In a small gear motor, one part carries the front of the output shaft and also forms the round boss that centres the motor in its bracket. Datum: the bracket face, on the shaft's axis.

- Bracket hole: 12 H7; the boss stands 6 to 6.5 mm in front of the face.
- Housing: zinc, with a bore of 11.94 mm in a 17 mm boss, 5.5 mm deep behind the face, in which the part must not turn.
- Shaft: 5.97 mm, 960 rpm, either way.
- End thrust: up to 5 N, from an 8 mm spacer behind and a 6.8 mm retaining ring in front.
- Side load: 10 N on the shaft, 16 mm in front of the face. With the gear's force at stall, the bearing sees 21 N.
- Life: 400 hours without oiling, in dry air at 0 to 50 °C.
- Quantity: 200,000 a year.

A bearing and a centring boss are wanted in the same place, so one plain ring serves as both. A cast boss with a small bush inside would add a fit to hold. The ring is pressed and sintered steel, sized and soaked in oil, because nobody will oil it later.

At 11.98 mm the outside is 0.04 mm tight in the housing and still enters a 12 H7 hole with 0.02 mm to spare. The length is 12 mm: 5.5 mm in the seat and 6.5 mm standing out, the most the bracket allows, which gives the shaft its longest support.

The 6.00 mm bore leaves 0.03 mm of play before pressing. In the zinc boss the 0.04 mm fit presses at about 67 MPa (thick rings, 120 GPa for the bush and 85 GPa for the zinc), which closes the bore by 2 × 67 × 12² × 6 / (120,000 × (12² − 6²)) = 0.009 mm. About 0.02 mm is left in the seat, and the shaft still runs free. The load is 21 N / (6 × 12 mm) = 0.3 MPa and the rubbing speed π × 6 mm × 16 rev/s = 0.3 m/s, both modest for an oiled bush.

The outer edges have 0.5 mm chamfers to lead them in. Each ends in a 0.15 mm land, which spares the punches a feather edge.

The part in CadQuery (millimetres):

```python
"""Output bush; Z = 0 is its rear end, 5.5 mm behind the bracket face, and +Z points out along the shaft."""

import cadquery as cq

BUSH_D, BUSH_L, BUSH_CHAMFER, BUSH_LAND = 11.98, 12, 0.5, 0.15  # the boss enters a 12 H7 hole
SHAFT_D = 6

land = (
    cq.Workplane("XY", origin=(0, 0, BUSH_CHAMFER))
    .circle(BUSH_D / 2)
    .extrude(BUSH_L - 2 * BUSH_CHAMFER)
)

result = (
    cq.Workplane("XY")
    .circle(BUSH_D / 2 - BUSH_LAND)
    .extrude(BUSH_L)
    .edges("%CIRCLE")
    .chamfer(BUSH_CHAMFER)
    .union(land)
    .faces(">Z")
    .workplane(origin=(0, 0, 0))
    .hole(SHAFT_D)
)
```
